Two jaws of one shape face each other at the front of an underwater gripper. Datum: the jaw's pivot when shut; x toward the tip, y away from the other jaw, z to complete a right-hand set; sizes in mm.
- It turns 25° on a 5 pin. The gripper's mid-line is at y = −7.
- Up to x = 6.5 it works between cheeks 18.4 apart.
- A link, 4 thick with an end of 4 radius, drives it by a 4 pin at x = −12, y = 12.5, and lies from z = 0.2 to 4.2.
- The link pushes with up to 648 N at an arm of 16.4 when shut, and at full depth with 328 N at 14.7 wide open.
- Objects up to 60 across must enter, and round ones must not be squeezed out. The tips press with at least 50 N.
- The jaws themselves stop the travel at both ends.
- 400 a year, in sea water.

Two needs fix the length. To let 60 mm in at 25°, the hooks must lie at least 69 mm from the pivot; to press with 50 N when wide open, 328 N × 14.7 mm allows 96. I take 82 mm, which gives about 59 N before friction.

Acetal, milled from plate, does not corrode and is kind to what it grips. A row of 4.5 mm radius gullets makes the toothed pocket, and the last one leaves a hook that holds a pipe in. With 134 N where the tips meet, 79 mm from the pivot, the palm's most stressed section, 30 × 8.9 mm, bends to about 13 MPa.

The heel is 18 mm wide to run between the cheeks; the palm widens to 30 beyond them. The link's slot lies to one side, so one shape serves both jaws. Shut, the tips meet; wide open, flats reaching 10 mm behind the pivots do.

The model, in CadQuery:

```python
"""Jaw. From its pivot: x toward the tip, y away from the other jaw. The link's slot lies to one side, so both jaws are alike."""

import math

import cadquery as cq

PIVOT_V = 7
JAW_L, JAW_W, JAW_TIP_W, HEEL_W, JAW_SHOULDER, JAW_HUB_R = 82, 30, 22, 18, 16, 6.5
HEEL = (-12, 12.5)
HEEL_R = 4.5
LINK_W = 8
LINK_T = 4
PIN_D = 4
PIVOT_D = 5
PIN_PLAY = 0.1
CROWN = [(52, 16), (JAW_L, 6)]
TEETH, TOOTH_R = [(22, -4.5), (27.5, 0), (34.5, 2), (42, 3), (49.5, 3), (56.5, 2.5), (63, 1.5), (69, -0.5), (73.5, -5)], 4.5  # the last gullet forms a hook
JAW_SWING, SPUR = 25, 10  # wide open, the hooks are 67 apart and the jaws meet on flats that reach this far behind their pivots

LINK_SLOT, HEEL_SLOT_END = LINK_T + 0.4, HEEL[0] + LINK_W / 2 + 0.6


def jaw_plan():
    """Seen from the back: a narrow heel in the fork, a wide palm, a tapered tip."""
    side = [(HEEL[0] - 10, HEEL_W / 2), (JAW_SHOULDER - 4, HEEL_W / 2), (JAW_SHOULDER + 4, JAW_W / 2), (JAW_L / 2, JAW_W / 2), (JAW_L + 1, JAW_TIP_W / 2)]
    outline = [(x, -z) for x, z in side] + side[::-1]
    x, z = side[1]
    corners = cq.selectors.BoxSelector((x - 1, -z - 1, -1), (x + 1, z + 1, 1))
    return cq.Sketch().polygon(outline + outline[:1]).vertices(corners).fillet(5).reset()


shut, back = 0.05 - PIVOT_V, HEEL[1] + HEEL_R
swing = math.radians(JAW_SWING)
spur = [(-u * math.cos(swing) + shut * math.sin(swing), u * math.sin(swing) + shut * math.cos(swing)) for u in (0, SPUR)]

profile = (
    cq.Workplane("XY")
    .moveTo(HEEL[0], back)
    .lineTo(0, back)
    .tangentArcPoint(CROWN[0], relative=False)
    .tangentArcPoint(CROWN[1], relative=False)
)
for point in [(JAW_L, shut + 1.5), (JAW_L - 1.5, shut), (TEETH[-1][0], shut), *TEETH[::-1], (JAW_SHOULDER, -JAW_HUB_R), (0, -JAW_HUB_R),
              *spur, (HEEL[0] - HEEL_R, HEEL[1])]:
    profile = profile.lineTo(*point)
jaw = profile.close().extrude(JAW_W / 2, both=True)
jaw = jaw.union(cq.Workplane("XY").moveTo(*HEEL).circle(HEEL_R).extrude(JAW_W / 2, both=True))

for tooth in TEETH:
    jaw = jaw.cut(cq.Workplane("XY").moveTo(*tooth).circle(TOOTH_R).extrude(JAW_W, both=True))

pins = (
    cq.Workplane("XY")
    .circle((PIVOT_D + PIN_PLAY) / 2)
    .moveTo(*HEEL)
    .circle(PIN_D / 2)
    .extrude(JAW_W, both=True)
)
jaw = jaw.cut(pins)

plan = cq.Workplane("XZ").placeSketch(jaw_plan()).extrude(JAW_W, both=True)
slot = (
    cq.Workplane("XZ")
    .center(HEEL_SLOT_END - JAW_W / 2, LINK_SLOT / 2)
    .rect(JAW_W, LINK_SLOT)
    .extrude(JAW_W, both=True)
)

result = jaw.intersect(plan).cut(slot)
```
